The sheet-steel column of a robot pedestal has an opening through which a fitter tightens a cable gland. It needs a cover that comes off without tools.

- Opening: 226 mm wide, 306 mm high, corners of 5 mm radius, in a flat wall 330 mm wide. The cover lies on the outside and must hide the edge all round.
- A vertical seam between two wall halves crosses the opening 20 mm from its middle.
- Four bought slide latches hold it. Each snaps into a 22 x 46 mm cutout in 1.5 mm sheet, has a 28 x 54 mm flange, and catches behind the wall when its centre is 28 mm inside the opening's upper or lower edge.
- Indoor factory use, with occasional knocks.
- 1,000 a year.

A flat plate is enough here, since the latches pull it against a flat wall. I cut it by laser from 1.52 mm mild steel, the thickness the latches grip, and powder coat it. A folded rim would add stiffness, but also a bending step and a ledge to catch on.

The plate is 250 x 330 mm, which laps the opening by 12 mm on every side. It weighs just under 1 kg, so one hand can hold it.

The four cutouts are 250 mm apart in height, because that puts each latch 28 mm from the opening's edge. Across, they are 180 mm apart, so that two latches hold on each side of the seam and neither wall half can spring away alone. The corners have a 5 mm radius, so they don't scratch.

The part in build123d (millimetres):

```python
"""Hatch."""

from build123d import *

COVER_T = 1.52
HATCH = (250, 330)
LATCH_SPAN = (180, 250)
LATCH_HOLE = (22, 46)
UP = (0, 0, 1)


def grid_of(x, y, z, out, centre=(0, 0)):
    return [Plane((centre[0] + i * x / 2, centre[1] + k * y / 2, z), z_dir=out) for i, k in ((-1, -1), (1, -1), (1, 1), (-1, 1))]


def latch_spots(z):
    """The upper latches' bolts point up (+Y), the lower ones' down."""
    return [Pos(spot.origin) * Rot(0, 0, 0 if spot.origin.Y > 0 else 180) for spot in grid_of(*LATCH_SPAN, z, UP)]


with BuildPart() as piece:
    with BuildSketch():
        RectangleRounded(*HATCH, 5)
        with Locations(*latch_spots(0)):
            RectangleRounded(*LATCH_HOLE, 1, mode=Mode.SUBTRACT)
    extrude(amount=COVER_T)

result = piece.part
```
